Holds a video monitor over a radio handset, so that the operator carries both as one. Heights are from the handset's back, lying flat; distances run forward from the rear face of its carrying handle.

- Handle: straight bar 86 mm wide at its rear face, 10 deep and 8 high, centred at height 16.
- Aerial: about 10 mm thick, passing over the handle's middle at height 27.
- Sticks: 51 mm either side of the middle, 86 mm forward, tops at height 67. Leave at least 20 mm above them.
- Monitor: 188 × 130 × 21 mm, 0.4 kg, with a 1/4-20 socket in the middle of its lower edge, 12 mm behind the screen's face.
- The screen slopes 10 to 15° from the plane of the handset's back, with its far edge higher.
- Knocks of five times the monitor's weight.
- 150 a year.

The handle is the only fixing place that the brief gives, so the bracket hangs everything from there. It is a strip of 5052, 2 mm thick and 96 wide, laser-cut and bent twice.

The foot stands against the handle's rear face. Four 3.4 mm holes, in pairs 12 mm apart, pass screws above and below the 8 mm bar for clamping. A 20 mm wide fork in the foot straddles the aerial.

From the foot the back runs forward under the monitor at a 12° slope. It passes about 25 mm over the sticks, more than the 20 asked for. A 21 mm lip turns up at the front, with a 6.6 mm hole for the tripod screw.

A fore-and-aft knock of 20 N acts about 90 mm above the upper screws and gives 1,800 N mm. Less the fork and two screw holes, 69 mm of width remain there, so the stress is 1,800 / 46 = 39 MPa, far below yield.

The part in FreeCAD (millimetres):

```python
"""Monitor bracket. z is the height from the handset's back; y = 0 is at the sticks, the handle's rear face is at y = 86, and forward is -y."""

import math

import FreeCAD as App
import Part
from FreeCAD import Vector

CLEAR = {2: 2.2, 3: 3.4, 4: 4.5, 5: 5.5, 6: 6.6}
THIN_T, THIN_BEND = 2, 2
GRIP_Y = 86
GRIP_Z = 16
CLAMP_X = 22
CLAMP_SPAN = 12
MONITOR_Y, MONITOR_Z, MONITOR_SLOPE = 38, 125, 12
MONITOR_BOTTOM = -77
MONITOR_T = 21
MONITOR_MID = -12
BRACKET_W, BRACKET_LIP, BRACKET_FOOT, BRACKET_FORK = 96, 21, 5, (20, 35)
SCREEN_PLANE = App.Placement(Vector(0, MONITOR_Y, MONITOR_Z), App.Rotation(Vector(1, 0, 0), MONITOR_SLOPE))

BEND_IN = THIN_T + THIN_BEND
CLAMP_SCREWS = [(x, GRIP_Z + side * CLAMP_SPAN / 2) for x in (-CLAMP_X, CLAMP_X) for side in (-1, 1)]


def bracket_corners():
    """The corners of the bracket's underside, from the lip's edge to the foot, across the radio."""
    at = lambda y, z: SCREEN_PLANE.multVec(Vector(0, y, z))
    under = -MONITOR_T - THIN_T
    edge, heel = at(MONITOR_BOTTOM - THIN_T, under + BRACKET_LIP), at(MONITOR_BOTTOM - THIN_T, under)
    knee = heel.z + (GRIP_Y - heel.y) * math.tan(math.radians(MONITOR_SLOPE))
    return [edge, heel, Vector(0, GRIP_Y, knee), Vector(0, GRIP_Y, BRACKET_FOOT)]


edge, heel, knee, foot = bracket_corners()
back, out = (knee - heel).normalize() * THIN_T, (edge - heel).normalize() * THIN_T
over_knee = knee + Vector(0, THIN_T, THIN_T * math.tan(math.radians(45 + MONITOR_SLOPE / 2)))
points = [edge, heel, knee, foot, foot + Vector(0, THIN_T, 0), over_knee, heel + back + out, edge + back]
section = Part.Face(Part.makePolygon(points + [edge]))
section.translate(Vector(-BRACKET_W / 2, 0, 0))
bracket = section.extrude(Vector(BRACKET_W, 0, 0))
for corner, radius in ((heel, BEND_IN), (heel + back + out, THIN_BEND), (over_knee, BEND_IN), (knee, THIN_BEND)):
    bend = [e for e in bracket.Edges if e.CenterOfMass.distanceToPoint(corner) < 0.01]
    bracket = bracket.makeFillet(radius, bend)

# the lip's corners and its screw hole
lip_corners = [
    SCREEN_PLANE.multVec(Vector(x, MONITOR_BOTTOM - THIN_T / 2, BRACKET_LIP - MONITOR_T - THIN_T))
    for x in (-BRACKET_W / 2, BRACKET_W / 2)
]
lip_edges = [e for e in bracket.Edges if any(e.CenterOfMass.distanceToPoint(p) < 0.01 for p in lip_corners)]
bracket = bracket.makeChamfer(BRACKET_LIP / 2, lip_edges)
lip_hole = Part.makeCylinder(
    CLEAR[6] / 2,
    THIN_T,
    SCREEN_PLANE.multVec(Vector(0, MONITOR_BOTTOM, MONITOR_MID)),
    SCREEN_PLANE.Rotation.multVec(Vector(0, -1, 0)),
)

# the foot straddles the radio's aerial
half = BRACKET_FORK[0] / 2
fork_top = BRACKET_FOOT + BRACKET_FORK[1]
left, right = Vector(-half, GRIP_Y, fork_top - half), Vector(half, GRIP_Y, fork_top - half)
fork_wire = Part.Wire([
    Part.Arc(left, Vector(0, GRIP_Y, fork_top), right).toShape(),
    Part.makeLine(right, Vector(half, GRIP_Y, 0)),
    Part.makeLine(Vector(half, GRIP_Y, 0), Vector(-half, GRIP_Y, 0)),
    Part.makeLine(Vector(-half, GRIP_Y, 0), left),
])
fork = Part.Face(fork_wire).extrude(Vector(0, THIN_T, 0))
clamp_holes = [
    Part.makeCylinder(CLEAR[3] / 2, THIN_T, Vector(x, GRIP_Y, z), Vector(0, 1, 0)) for x, z in CLAMP_SCREWS
]

for tool in [lip_hole, fork] + clamp_holes:
    bracket = bracket.cut(tool)

result = bracket.removeSplitter()
Part.show(result)
```
